- Part of a high-voltage variable air capacitor, where it separates and electrically joins the moving vanes.
- Thirteen vanes, 0.61 mm thick, sit at 3.55 mm pitch on an 8 mm shaft. A nut clamps them against a 12.7 mm collar. A flat on the shaft turns the vanes.
- Twelve fixed vanes stand between them with 1.165 mm of air on each face. Round the shaft they are cut away to 8 mm radius.
- Voltage between the two sets: an estimated 1.5 kV peak. Air holds about 3 kV/mm.
- Length errors add up along the stack.
- Edges must be free of burrs, which start arcs.
- Used in room air at 15 to 40 C, turned by hand.
- Yearly need: 12 in each of 300 units, 3,600 in all.

A pitch of 3.55 mm less a 0.61 mm vane leaves a spacer 2.94 mm long. Its ring is only 2.3 mm wide, narrower than it is thick, and would distort in a simple blanking die. It is turned from 6061-T6 aluminium bar instead.

Turning lets each length vary a little, and this stack can bear it. Twelve errors of 0.02 mm add up to 0.24 mm. Even if all of that closed one gap, 0.925 mm would remain and hold 0.925 × 3 = 2.8 kV, against 1.5 kV.

- **Outside:** 12.7 mm, matching the collar, so the nut's force passes straight through. The fixed vanes' cut-out is then 1.65 mm away, more than the gap between vanes, so the spacer is not where an arc would start.
- **Bore:** 8.1 mm, plain round, sliding over the shaft with 0.1 mm of play. Only the vanes need the shaft's flat.
- **Surface:** bare aluminium, for contact from vane to vane.

The part in build123d (millimetres):

```python
"""Tune rotor spacer."""

from build123d import *

SHEET = 1.52
VANE_T = 0.61
LOAD_VANES, TUNE_VANES = 20, 12  # stator vanes for 990 and 230 pF
STACK = LOAD_VANES * (VANE_T + SHEET)  # length shared with a sister capacitor of 20 fixed vanes and 1.52 mm spacers
COLLAR_D = 12.7
ROTOR_SPACER = (COLLAR_D, 8.1)
UP = (Align.CENTER, Align.CENTER, Align.MIN)


def ring(outside, bore, length):
    with BuildPart() as body:
        Cylinder(outside / 2, length, align=UP)
        Hole(bore / 2)
    return body.part


def spacer_length(vanes):
    return STACK / vanes - VANE_T


result = ring(*ROTOR_SPACER, spacer_length(TUNE_VANES))
```
